- Holds a battery pack down in the pocket of a plastic housing, through transport and years outdoors.
- Datum: the tops of two bosses, at x = ±46.5, with 2.3 mm holes for tapping screws. The pack is centred between them.
- Pack: two 18650 cells lying along x in a PVC sleeve, 70 mm long (x), 38 wide, 19 high, 100 g. Its underside is 6 mm below the datum, its top 13 above. Ribs hold it sideways but not endwise.
- A sponge pad, 60 × 12 × 3, lies between this part and the pack, and should be squeezed by 0.8 mm.
- Housing walls stand at x = ±60; a screw tower begins 8 mm to one side of the bosses' line.
- Shocks of 20 g.
- Dealers replace the pack with a screwdriver.
- 3,000 a year.

The pack needs holding down and endwise, and a top hat of sheet does both. I use stainless 304, 1.5 mm thick, laser cut and bent four times with a 1.5 mm inside radius.

The legs stand 70.4 mm apart inside, which leaves 0.2 mm at each end of the pack. The underside of the crown lies 15.2 mm above the bosses: 13 for the pack and 2.2 for the squeezed pad. That makes the strap 16.7 mm high. The sponge takes up the pack's tolerance in height and spreads the load on its soft sleeve.

The legs face the cells' poles with only that sleeve between, and edges that cut it at both ends would short the cells through the strap. The laser leaves them sharp, so the blanks are tumbled before bending, until the outline's edges are rounded to 0.3 mm all round.

At 20 g the pack pushes up with 20 N. Spread over a 70 mm span that is 0.18 N m, or 39 MPa in a strip 12 mm wide, so the strap stays straight. The same width leaves 2 mm before the tower. The feet reach x = ±51, well short of the walls, with 3.4 mm holes over the bosses, so two screws free the strap.

The part in build123d (millimetres):

```python
"""Battery strap."""

from build123d import *

FLOOR = 3
POCKET_H = 28
GASKET_T = 3
FOAM_SQUEEZE = 0.8
BOSS_Z = 11
CLEAR_3 = 3.4
SHEET, BEND_R, CORNER_R = 1.5, 1.5, 2
PACK_H = 19
PACK_LIFT = 2  # on ribs, off the pocket's floor
PACK_Z = FLOOR - POCKET_H + PACK_LIFT
STRAP_W = 12
STRAP_SPAN = 73.4
STRAP_FOOT = 51
STRAP_SCREW_X = 46.5
STRAP_EDGE_R = 0.3  # tumbled, since a sharp edge could cut the pack's sleeve
STRAP_Z = BOSS_Z - POCKET_H
STRAP_H = PACK_Z + PACK_H + GASKET_T - FOAM_SQUEEZE + SHEET - STRAP_Z
UP = (Align.CENTER, Align.CENTER, Align.MIN)


def hat(width, height, foot, y0, y1):
    """A top hat of sheet, width and height outside, with its feet on z = 0 out to x = foot."""
    leg = width / 2
    with BuildPart() as solid:
        with BuildSketch(Plane.XZ.offset(-y0)) as half:
            Polygon((0, height), (0, height - SHEET), (leg - SHEET, height - SHEET), (leg - SHEET, 0), (foot, 0), (foot, SHEET), (leg, SHEET), (leg, height), align=None)
            for corner, radius in (((leg, height), BEND_R + SHEET), ((leg - SHEET, 0), BEND_R + SHEET), ((leg - SHEET, height - SHEET), BEND_R), ((leg, SHEET), BEND_R)):
                fillet(half.vertices().sort_by_distance((*corner, 0))[0], radius)
            mirror(about=Plane.YZ)
        extrude(amount=y0 - y1)
        fillet([e for e in solid.edges().filter_by(Axis.Z) if abs(e.center().X) > foot - 0.1], CORNER_R)
    return solid.part


with BuildPart() as strap:
    add(hat(STRAP_SPAN, STRAP_H, STRAP_FOOT, -STRAP_W / 2, STRAP_W / 2))
    # from the legs' edges the rounding runs on through the bends, all round the outline
    fillet([e for e in strap.edges().filter_by(Axis.Z) if abs(e.center().X) < STRAP_SPAN / 2 + 0.1], STRAP_EDGE_R)
    with Locations((-STRAP_SCREW_X, 0), (STRAP_SCREW_X, 0)):
        Cylinder(CLEAR_3 / 2, SHEET, align=UP, mode=Mode.SUBTRACT)

result = strap.part
```
